An angle sensor looks down on the end of each steering shaft of a wheelchair and reads a small round magnet that turns with it. Design what holds that magnet.

Measured up from the end of the steel shaft, the sensor's face is at 7.5 mm and wants a gap of 1 mm. The magnet is 6 across and 2.5 high. Steel within 3 mm under it would draw off its field. The shaft's end is about 14 mm across and has a central hole, 6.1 mm wide and 6 deep.

There is no load beyond vibration, and the shaft turns ±45°. The magnet must stay on the shaft's axis. Eight a year.

The magnet's top has to stand at 6.5 mm, which puts its underside 4 mm above the steel, more than the 3 asked. What lies between must not be magnetic, so the holder is aluminium. 6061 bar turns easily, and one turned piece keeps pocket and spigot on one axis.

The body is 10 across and 6.5 high. A pocket 6.1 wide and 2.5 deep takes the magnet flush and leaves nearly 2 mm of wall round it. Below, a 6 mm spigot 5 long enters the shaft's hole and stops 1 mm short of its floor, so the shoulder sits on the shaft's face and sets the height.

Both fits have 0.1 mm of play for glue. With no load to carry, that saves a thread or a screw, and a steel screw under the magnet would spoil the field.

The part in CadQuery (millimetres):

```python
"""Magnet holder."""

import cadquery as cq

MAGNET_D, MAGNET_H, MAGNET_HOLDER_H, MAGNET_SPIGOT = 6, 2.5, 6.5, 5


def half_section(*corners):
    """What is revolved about z: corners as (diameter, z)."""
    return cq.Workplane("XZ").polyline([(d / 2, z) for d, z in corners]).close()


def make_magnet_holder():
    """Stands on the steering shaft, and keeps the encoder's magnet 4 clear of the steel."""
    top, floor = MAGNET_HOLDER_H, MAGNET_HOLDER_H - MAGNET_H
    return half_section(
        (0, -MAGNET_SPIGOT), (MAGNET_D - 0.6, -MAGNET_SPIGOT), (MAGNET_D, 0.3 - MAGNET_SPIGOT), (MAGNET_D, 0),
        (9.4, 0), (10, 0.3), (10, top - 0.3), (9.4, top),
        (MAGNET_D + 0.1, top), (MAGNET_D + 0.1, floor), (0, floor - 0.3 * (MAGNET_D + 0.1)),
    ).revolve(360, (0, 0), (0, 1))


result = make_magnet_holder()
```
